Back of a rail-mounted mains meter, 45×100 mm; it carries the boards and hangs on the rail. Datum: centre of the back; x across, y up, z forward.
- Rail: 35 mm wide, 1 mm lips, upper edge y 17.65, front z 5.5.
- Latch slider from below: 19 wide, z 1.7–9.6, barbs to x ±10.4 at y −39, stroke 2.5. Its 5 mm spring, 12 N, ends at y −35.9, z 7.3.
- Supply board 40.8×95.8×1.6, underside z 16, key slot x 8 on top, side notches 5.4 wide at y −1.3, in to x ±18.7, for what passes to the metering board. Metering board underside z 35.6, side notches y −1.3.
- Shell: meets end walls at z 37.5. Flush 1.3 mm skirts with windows 7.2×3.6, from z 8.9, y ±38.7. End catches x ±15.2, z 38.5–40.2; sealing wire exits x ±19.3.
- Wire funnels: top, 5.2 mm, x ±4.75, ±14.25, z 23.3; bottom, 4.2 mm, x ±3.35, ±10.05, ±16.75, z 23.8.

Pull 100 N forward. To 55 °C, flame-retardant. 50,000 yearly.

The base has to locate the rail, the latch, the shell and two boards from one piece, so I mould it in PC-ABS V0, tough enough for hooks and barbs. The end walls are 1.6 mm thick and rise to the seam. The sides are set back 1.5 mm for the skirts and stop at the supply board, which rests on the ledge there.

Two 8 mm hooks reach 1.65 mm behind the rail's upper lip. Below, a channel with inward lips guides the slider, pockets in its walls stop the barbs after 2.5 mm, and a 1.6 mm fin seats the spring.

Two posts carry the metering board, with a tooth in each notch; a rib keys the supply board. Four ramped side barbs, 0.8 mm proud, snap into the skirts' windows. Hasps at both ends rise past the seam, each with a slot for the shell's catch and an eye for the sealing wire.

Side slides form hooks and barbs. End slides form the wire entries, hasp windows and slider channel, so everything pulls straight.

The model, in CadQuery:

```python
"""Base."""

from math import radians, tan
import cadquery as cq

SIDE, END, DEPTH = 22.5, 50, 65.5
DECK_Z = 42
SEAM_Z = 37.5  # the shell butts on the end walls of the base
WALL = 1.6
SKIRT = 1.3
EDGE_R = 0.3
DRAFT = 0.5
BASE_DRAFT = 0.7
PLAY = 0.2
LEAN, BASE_LEAN = tan(radians(DRAFT)), tan(radians(BASE_DRAFT))
INNER_X = SIDE - SKIRT
INNER_Y = END - WALL
HEEL_Y, HEEL_Z = 44.5, 1.5
SKIRT_EDGE = [(-45.7, SEAM_Z), (-45.1, 4.3), (-43.3, 3.7), (-23.8, 3.7), (-22.9, 4.4), (-22.8, 7.5), (-21.3, 9),
              (19.4, 9), (20.9, 7.5), (21, 4.4), (21.9, 3.7), (43.3, 3.7), (45.1, 4.3), (45.7, SEAM_Z)]
WINDOW_Y = 38.7
WINDOW_L = 7.2
WINDOW_Z = 8.9
BASE_BARB = 0.8
KEY_X, KEY_W = 8, 1.3
HASP_X = (12, 21.2)
HASP_PLAY = 0.15
HASP_BAR_Z = 40.4
CATCH_X = 15.2
CATCH_W = 4
POST_X, POST_Y, POST_W, TOOTH_W = 18.9, -1.3, 5, 2
RAIL_Z = 5.5
LIP_Z = 4.2
RAIL_Y = 35.3 / 2
HOOK_Y = 16
RECESS_Y = -19.4
HOOK_W = 8
SLIDER_X = 9.5
SLIDER_BACK = 1.7
SLIDER_FRONT = 9.6
CHEEK = 2.5
STROKE = 2.5
ARM_TIP = -39
GUIDE_X, ROOF_Z, FIN_W = 7.5, 10.1, 1.6
SPRING_L = 14
SPRING_TOP = RECESS_Y - CHEEK
SPRING_FOOT = SPRING_TOP - SPRING_L
SEAL = 1.4
EYE_X, SEAL_Z = 19.3, SEAM_Z + 0.8
BOARD_T = 1.6
SUPPLY_Z = 16
STACK = 18
SUPPLY_TOP = SUPPLY_Z + BOARD_T
METER_Z = SUPPLY_TOP + STACK
M3, M2 = 3, 2  # thread diameters of the terminal screws, ISO 1580, at the top and the bottom end
POLE_Y, POLE_Z, VOLT_PITCH, CT_PITCH = 40, 25.7, 9.5, 6.7
VOLT_X = [(i - 1.5) * VOLT_PITCH for i in range(4)]
CT_X = [(i - 2.5) * CT_PITCH for i in range(6)]
STRIP = 0.91
ACCESS = 2.2  # entries are so much wider than the screw, for the collars of DIN 46228-4 ferrules of 2.5 and 1.5 mm2
ENDS = [0, 180]
ROWS = list(zip(ENDS, (VOLT_X, CT_X), (M3, M2)))


def both(half, middle=0):
    return middle - half, middle + half


def turned(part, end):
    return part.rotate((0, 0, 0), (0, 0, 1), end)


def block(x, y, z, draft=DRAFT, plane="XY"):
    """A block over the ranges x and y at z[0], which narrows toward z[1]."""
    return (
        cq.Workplane(plane)
        .transformed(rotate=(0 if z[1] > z[0] else 180, 0, 0), offset=(sum(x) / 2, sum(y) / 2, z[0]))
        .rect(x[1] - x[0], y[1] - y[0])
        .extrude(abs(z[1] - z[0]), taper=draft)
    )


def prism(plane, points, span):
    """A polygon on a plane, extruded over a span of its normal."""
    return cq.Workplane(plane).workplane(offset=span[0]).polyline(points).close().extrude(span[1] - span[0])


def board_posts():
    """Two posts carry the metering board, and their teeth set it under the front board's plug."""
    return (
        block((POST_X, SIDE), both(POST_W / 2, POST_Y), (RAIL_Z, METER_Z))
        .union(block((POST_X + 0.6, SIDE - 0.6), both(TOOTH_W / 2, POST_Y), (METER_Z, METER_Z + BOARD_T), 10))
        .mirror("YZ", union=True)
    )


def base_room():
    """The inside of the base, round the rail recess and the slider's tunnel."""
    ledge_y = INNER_Y - (SEAM_Z - SUPPLY_Z) * BASE_LEAN
    room = (
        block(both(INNER_X - PLAY - 1.5), both(ledge_y), (SUPPLY_Z, WALL), BASE_DRAFT)
        .cut(block(both(SIDE), (RECESS_Y - WALL, RAIL_Y + WALL), (0, RAIL_Z + WALL)))
        .cut(block(both(SLIDER_X + 2), (-END, RECESS_Y + WALL), (0, ROOF_Z + WALL)))
        .cut(block(both(SLIDER_X + 3.3), (ARM_TIP - STROKE - WALL, ARM_TIP + 4 + WALL), (0, ROOF_Z + WALL)))
    )
    for end in ENDS:
        room = room.cut(turned(prism("YZ", [(HEEL_Y, WALL), (END, WALL), (END, WALL + HEEL_Z)], both(SIDE)), end))
        for x in both(15):  # ribs under the terminals
            room = room.cut(turned(block(both(0.65, x), (POLE_Y + 1, END), (0, SUPPLY_Z)), end))
    return (
        room.union(block(both(INNER_X - PLAY), both(INNER_Y), (SEAM_Z, SUPPLY_Z), BASE_DRAFT))
        .cut(block(both(KEY_W / 2, KEY_X), (INNER_Y - 2, END), (0, SUPPLY_TOP - PLAY)))  # key for the supply board
        .cut(board_posts())
    )


def slider_guide():
    more = 0.15 + (END + RECESS_Y) * LEAN
    return block(both(SLIDER_X + more), (SLIDER_BACK - more, SLIDER_FRONT + more), (END, -RECESS_Y), plane="XZ")


def slider_mouth():
    return block(both(GUIDE_X), (-END - 1, RECESS_Y + PLAY), (0, ROOF_Z))


def skirt_outline(x):
    return cq.Workplane("YZ", origin=(x, 0, 0)).polyline(SKIRT_EDGE).close().offset2D(PLAY, "intersection")


def skirt_recess():
    return skirt_outline(SIDE).extrude(-SKIRT - PLAY)


def hasps():
    """They rise from an end wall of the base to the cover; the shell catches in them, and the sealing wire goes round their bars."""
    eye = [(INNER_Y, SEAL_Z), (INNER_Y + 0.5, SEAL_Z), (END, SEAM_Z), (END, HASP_BAR_Z), (INNER_Y, HASP_BAR_Z)]
    return (
        block(HASP_X, (INNER_Y, END), (SEAM_Z, DECK_Z - HASP_PLAY))
        .cut(block(both(CATCH_W / 2, CATCH_X), (INNER_Y, END), (SEAL_Z, HASP_BAR_Z), 0))
        .cut(prism("YZ", eye, both((SEAL + PLAY) / 2, EYE_X)))
        .mirror("YZ", union=True)
    )


def entry_z(screw):
    """The middle of the wire's opening, which is as high as the screw is thick."""
    return -STRIP - screw / 2


heel = END - (SEAM_Z - HEEL_Z) * BASE_LEAN
base = (
    prism("YZ", [(-END, SEAM_Z), (-heel, HEEL_Z), (-HEEL_Y, 0), (RECESS_Y - 0.1, 0), (RECESS_Y, RAIL_Z),
                 (RAIL_Y, RAIL_Z), (RAIL_Y, LIP_Z), (HOOK_Y, LIP_Z - 0.4), (HOOK_Y, 2.3), (19.6, 0),
                 (HEEL_Y, 0), (heel, HEEL_Z), (END, SEAM_Z)], both(SIDE))
    .faces("<X or >X").edges().filter(lambda e: abs(e.Center().y) > heel).fillet(EDGE_R)
    .cut(block(both(SIDE - HOOK_W), (0, RAIL_Y + 0.1), (0, RAIL_Z)))  # leaves a hook at each side
    .cut(base_room())
)

# Sides, set back for the shell's skirts and open above the board
base = base.cut(skirt_recess()).cut(skirt_recess().mirror("YZ"))
opening = skirt_outline(0).extrude(SIDE, both=True).cut(cq.Workplane().box(3 * SIDE, 2 * END, 2 * SUPPLY_Z))
base = base.cut(opening)
base = base.union(board_posts().intersect(cq.Workplane().box(2 * INNER_X - 1, END, 2 * DEPTH)))

x, z = INNER_X - PLAY, WINDOW_Z + PLAY
barb = [(x, z), (x + BASE_BARB, z), (x + BASE_BARB, z + 0.5), (x, z + 3.2)]
for end, poles, screw in ROWS:
    base = base.union(turned(hasps(), end))
    for y in both(WINDOW_Y):
        base = base.union(turned(prism("XZ", barb, both(WINDOW_L / 2 - 0.3, y)), end))
    entries = (  # wire entries
        cq.Workplane("XZ", origin=(0, END, 0))
        .pushPoints([(at, POLE_Z + entry_z(screw)) for at in poles])
        .circle((screw + ACCESS) / 2)
        .extrude(2 * WALL)
    )
    base = base.cut(turned(entries, end))

# Slider channel with its lips, stop pockets and spring seat
base = (
    base.cut(slider_guide())
    .cut(slider_mouth())
    .cut(block(both(SLIDER_X + 0.6), (-END, -HEEL_Y), (0, SLIDER_BACK), 0))
    .cut(block(both(SLIDER_X + 1.7), (ARM_TIP - STROKE - 0.05, ARM_TIP + 4), (0, SLIDER_FRONT + PLAY)))
    .union(block(both(FIN_W / 2), (SPRING_FOOT - 6, SPRING_FOOT), (ROOF_Z, LIP_Z + 0.3)))
)

result = base
```
